A robot's curved plastic bumper has to pass its push to a straight sliding bar behind it. This part joins the two on the left side.

1. Datum: the bar's front face, its centre line, and its mid height. The bar is 20 mm high and 12 mm deep.
2. The part's middle is 104 mm left of the centre line. There the bar has an M5 thread in its top, at half its depth. The bar ends 7 mm further out. On its front, 19 mm further in than the part's middle and at mid height, sits a screw head 9.5 mm across, which the part must clear.
3. The bumper's inside at mid height is an arc of 218.8 mm radius, centred 183 mm behind the datum face. The radius is 1.1 mm smaller 10 mm lower, and 2.3 mm larger 30 mm higher.
4. The bumper must show no screw outside, and is released from above.
5. In a bad bump the drives push 330 N through one side. An upright wall meets the bumper 38 mm above the bar's mid height.
6. 200 a year.

The gap between bar and bumper is a wedge that curves both ways, from about half a millimetre at its outer lower corner to 18 mm at the inner upper one. Sintered PA12 follows that shape directly; milling it would take a surfacing job for each hand.

The block is 26 mm wide and 40 mm high, taller than the bar, which gives the glue more area on the bumper. Its front is cut 0.1 mm short of the bumper's inside for that glue.

A push level with the bar goes straight from block to bar over the 20 × 20 mm where they overlap, so 330 N presses with only 0.8 MPa. A lip 12 mm thick reaches back over the bar's top, with a 5.5 mm hole for a screw from above. With the screws of both sides out, the bumper comes off with its pads.

A wall pushes 28 mm above the bar's top, and so tilts the block back with 330 N × 28 mm = 9.2 N m. The lip and its screw must hold that. The screw sits 6 mm from the bar's rear edge and is pulled with 1.5 kN, which an M5 bears. A lip of 8 mm would be too weak: beside the hole, 20.5 mm of width and 8 mm of thickness would be bent to 42 MPa, and sintered PA12 breaks at about 48 MPa. At 12 mm this comes down to 19 MPa. The screw is an M5 × 25, which reaches 13 mm into the bar.

The part in FreeCAD (millimetres):

```python
"""Left bumper pad."""

import math
import FreeCAD as App
import Part
from FreeCAD import Vector

CLEAR = {3: 3.4, 4: 4.5, 5: 5.5, 6: 6.6, 8: 9}  # ISO 273 medium
NOSE_X, NOSE_R = 100, 225
TAIL_X, TAIL_R = -129, 243
HALF_WIDTH = 245
WAIST_Z, BULGE, BULGE_SPAN = 190, 15, 140
HULL_LEVELS = range(WAIST_Z - 160, WAIST_Z + 161, 80)
SKIN = 3
BUMPER_PROUD = 13
FLOOR_Z = 100
FLOOR_T = 10
FLOOR_TOP = FLOOR_Z + FLOOR_T
ROD_Z = FLOOR_TOP + 15
CARRIER, CARRIER_X, PAD, PAD_Y, PAD_LIP = (222, 20, 12), 284, (26, 40), 104, 12  # the bar on the rods; the bumper's pads are screwed on top of it


def polar(radius, angle, x=0, y=0):
    return x + radius * math.cos(math.radians(angle)), y + radius * math.sin(math.radians(angle))


def flank_centre():
    """Centre of the left flank's arc, which touches the nose and tail arcs."""
    near, far = 0, 5000
    for _ in range(60):
        depth = (near + far) / 2
        to_nose, to_tail = (math.sqrt((depth + HALF_WIDTH - r) ** 2 - depth ** 2) for r in (NOSE_R, TAIL_R))
        near, far = (depth, far) if to_nose + to_tail < NOSE_X - TAIL_X else (near, depth)
    return NOSE_X - to_nose, -depth


def on_oval(angle, inset=0):
    """The point of the oval that faces this way (0 is forward)."""
    x, y = flank_centre()
    nose, tail = (math.degrees(math.atan2(-y, end - x)) for end in (NOSE_X, TAIL_X))
    if abs(angle) <= nose:
        return polar(NOSE_R - inset, angle, NOSE_X)
    if abs(angle) >= tail:
        return polar(TAIL_R - inset, angle, TAIL_X)
    return polar(HALF_WIDTH - y - inset, angle, x, math.copysign(y, -angle))


def oval(inset, z):
    x, y = flank_centre()
    nose, tail = (math.degrees(math.atan2(-y, end - x)) for end in (NOSE_X, TAIL_X))
    edges = []
    for angles in ((-nose, 0, nose), (nose, 90, tail), (tail, 180, -tail), (-tail, -90, -nose)):
        edges.append(Part.Arc(*(Vector(*on_oval(a, inset), z) for a in angles)).toShape())
    return Part.Wire(edges)


def tuck(z):
    """How far the hull lies inside the oval at this height."""
    return BULGE * ((z - WAIST_Z) / BULGE_SPAN) ** 2


def hull(depth):
    """The lower body, to this depth under its surface."""
    return Part.makeLoft([oval(tuck(z) + depth, z) for z in HULL_LEVELS], True, False)


PAD_X = CARRIER_X + CARRIER[2]


def make_left_bumper_pad():
    """Bonded into the bumper; it bears on the carrier's front, and its lip is screwed down on the carrier's top.

    The origin is on the bar's front face at mid height, but PAD_Y left of the centre line; x points forward, y left and z up.
    """
    pad = Part.makeBox(40, PAD[0], PAD[1], Vector(0, -PAD[0] / 2, -CARRIER[1] / 2))
    lip_x, lip_z, lip_length = -CARRIER[2] / 2, CARRIER[1] / 2, CARRIER[2] + 4
    lip = Part.makeBox(lip_length, PAD[0], PAD_LIP, Vector(lip_x - lip_length / 2, -PAD[0] / 2, lip_z))
    pad = pad.fuse(lip).removeSplitter()
    pad = pad.cut(Part.makeCylinder(CLEAR[5] / 2, PAD_LIP, Vector(lip_x, 0, lip_z)))
    return pad.common(hull(SKIN + 0.1).translated(Vector(BUMPER_PROUD - PAD_X, -PAD_Y, -ROD_Z)))


result = make_left_bumper_pad()
Part.show(result)
```
